The gearbox of a small helicopter needs a front cover that also joins it to the engine. Datum: the gear case's front face and the upper shaft's axis.

- The lower shaft lies 45 mm below the upper one and in line with the crank.
- Upper shaft: roller bearing 35 mm outside, 11 wide. Lower shaft: ball bearing 47 outside, 9 wide, then an oil seal 45 outside, 7 wide.
- The spur gears load each shaft across its axis with 1.9 kN.
- The case's face is 76 mm wide, from 78 below to 34 above the datum. It has two 6 mm dowels at ±31, 47 below, and six M5 holes at ±32: 26 above, 24 below and 70 below.
- The engine's bulkhead stands 65 mm ahead, with a 116 mm bore round the crank's axis. M6 holes lie at ±50, 44 below that axis, and at ±62, 24 above it.
- A clutch drum 104 mm across turns between cover and engine at 6,000 rpm, and gets hot.
- Oil stays behind the cover. 60 a year.

Crank and lower shaft must share an axis, so I make bearing plate and clutch housing one piece. A separate housing would add a joint and its error. It is milled from 6061 and bored from two sides, then anodised with the bearing seats and dowel holes plugged, since the layer would tighten them; 60 a year don't pay for a casting pattern and the machining that would still follow.

The plate is 16 mm thick: 11 for the roller bearing, 1 of relief and 4 of metal in front. On the lower axis the same 16 mm holds the ball bearing (9) and the seal (7) back to back. A sharp mouth on the seal's bore can shave the seal as it is pressed in and let oil past, so the bore has a lead-in 1 mm long at 20°; 6 mm of full bore are left to grip the seal. The two dowels place both seats against the case.

The bell is bored to 108 mm, which leaves 2 mm round the drum, with a 4 mm wall. Its 115.9 mm spigot enters the bulkhead's bore by 5 mm and so centres the engine. Four lugs, 8 mm thick, take the M6 screws. Five 12 mm holes in the bell's back let out heat and lining dust. The M5 heads are sunk 5.5 mm.

The part in CadQuery (millimetres):

```python
"""Spur cover."""

from math import atan2, cos, degrees, hypot, radians, sin
import cadquery as cq


def polar(radius, *angles):
    return [(radius * cos(radians(a)), radius * sin(radians(a))) for a in angles]


CLEAR = {3: 3.4, 4: 4.5, 5: 5.5, 6: 6.6, 8: 9}  # holes for screws
SNUG = 0.01
SPIGOT_PLAY = 0.1
BEARINGS = {"6906": (30, 47, 9), "NJ202": (15, 35, 11)}
DRIVE_Z = 727  # height of the upper shaft's axis above the ground
SPUR_MODULE = 1.5
SPUR_TEETH = (25, 35)
SPUR_GAP = SPUR_MODULE * sum(SPUR_TEETH) / 2
DECK_Z = 649
ENGINE_X, BULKHEAD_T = -186, 14
BELL_D, BELL_BORE, SPIGOT, BELL_BOLTS = 116, 108, 5, [(side * y, z) for y, z in ((50, -44), (62, 24)) for side in (-1, 1)]
CASE_TOP = 34
CASE_BOTTOM = DECK_Z - DRIVE_Z
CASE_FRONT = -107
SPUR_COVER_T = 16
CASE_NOSE = 38
SPUR_DOWELS = [(-31, -47), (31, -47)]
INPUT_SEAL = (35, 45, 7)
SEAL_LEAD = (1, 0.364)  # length and depth of the lead-in for the seal: 20 degrees
BELL_BACK, BELL_FACE, BELL_LUG, BELL_VENTS = -119, ENGINE_X + BULKHEAD_T, 8, polar(46, 15, 165, 195, 270, 345)
SPUR_SCREWS = [(y, z) for y in (-32, 32) for z in (26, -24, -70)]


def across(x, z=0):
    """A workplane across the shafts: its x is Y, its y is Z."""
    return cq.Workplane("YZ", origin=(x, 0, z))


def plate(start, end, bottom, top):
    """A plate as wide as the case, with rounded corners."""
    return (
        across(start, (bottom + top) / 2)
        .rect(2 * CASE_NOSE, top - bottom)
        .extrude(end - start)
        .edges("|X")
        .fillet(7)
    )


def bell_corner(edge):
    """Whether the edge is a corner between the bell's round and what stands out from it."""
    c = edge.Center()
    up = c.z + SPUR_GAP
    return abs(hypot(c.y, up) - BELL_D / 2) < 0.01 and abs(up) > 1


def make_spur_cover():
    """With the bell round the clutch, by which it is screwed to the engine's bulkhead.
    The case's front face is x = -107, forward is -x, and the upper shaft's axis is y = z = 0."""
    front, crank = CASE_FRONT - SPUR_COVER_T, -SPUR_GAP

    # lugs
    lugs = across(BELL_FACE, crank).circle(BELL_D / 2).extrude(BELL_LUG)
    for y, z in BELL_BOLTS:
        lugs = lugs.union(
            across(BELL_FACE, crank)
            .center(y / 2, z / 2)
            .slot2D(hypot(y, z) + 16, 16, degrees(atan2(z, y)))
            .extrude(BELL_LUG)
        )
    lugs = lugs.edges("|X").filter(bell_corner).fillet(8.5)

    # bell and spigot
    bell = across(BELL_FACE, crank).circle(BELL_D / 2).extrude(BELL_BACK - BELL_FACE)
    spigot = across(BELL_FACE - SPIGOT, crank).circle((BELL_D - SPIGOT_PLAY) / 2).extrude(SPIGOT)
    bore = across(BELL_FACE - SPIGOT, crank).circle(BELL_BORE / 2).extrude(front - BELL_FACE + SPIGOT)
    cover = lugs.union(bell).union(spigot).cut(bore)

    # wall between the bell and the case
    wall = (
        across(front, crank)
        .circle(BELL_D / 2)
        .extrude(BELL_BACK - front)
        .union(plate(front, BELL_BACK, 0, CASE_TOP - 1))
        .edges("|X")
        .filter(bell_corner)
        .fillet(8.5)
    )
    cover = cover.union(plate(BELL_BACK, CASE_FRONT, CASE_BOTTOM + 1, CASE_TOP - 1)).union(wall)

    # seat of the upper shaft's bearing, with a lead-in at its mouth
    lead = 0.5
    r = (BEARINGS["NJ202"][1] - SNUG) / 2
    upper_seat = (
        cq.Workplane("XY")
        .polyline([
            (CASE_FRONT, 0),
            (CASE_FRONT, r + lead),
            (CASE_FRONT - lead, r),
            (CASE_FRONT - 11, r),
            (CASE_FRONT - 11, 29 / 2),
            (CASE_FRONT - 12, 29 / 2),
            (CASE_FRONT - 12, 0),
        ])
        .close()
        .revolve(360, (0, 0, 0), (1, 0, 0))
    )

    # seats of the crank's bearing and seal
    r, seal = (BEARINGS["6906"][1] - SNUG) / 2, INPUT_SEAL[1] / 2
    crank_seat = (
        cq.Workplane("XY", origin=(0, 0, crank))
        .polyline([
            (CASE_FRONT, 0),
            (CASE_FRONT, r + lead),
            (CASE_FRONT - lead, r),
            (CASE_FRONT - 9, r),
            (CASE_FRONT - 9, seal),
            (front + SEAL_LEAD[0], seal),
            (front, seal + SEAL_LEAD[1]),
            (front, 0),
        ])
        .close()
        .revolve(360, (0, 0, 0), (1, 0, 0))
    )
    cover = cover.cut(upper_seat).cut(crank_seat)

    # dowels, screws, vents and bolts
    return (
        cover
        .cut(across(CASE_FRONT - 9).pushPoints(SPUR_DOWELS).circle(6 / 2).extrude(9))
        .cut(across(front).pushPoints(SPUR_SCREWS).circle(CLEAR[5] / 2).extrude(SPUR_COVER_T))
        .cut(across(front).pushPoints(SPUR_SCREWS).circle(10 / 2).extrude(5.5))
        .cut(across(front, crank).pushPoints(BELL_VENTS).circle(12 / 2).extrude(BELL_BACK - front))
        .cut(across(BELL_FACE, crank).pushPoints(BELL_BOLTS).circle(CLEAR[6] / 2).extrude(BELL_LUG))
    )


result = make_spur_cover()
```
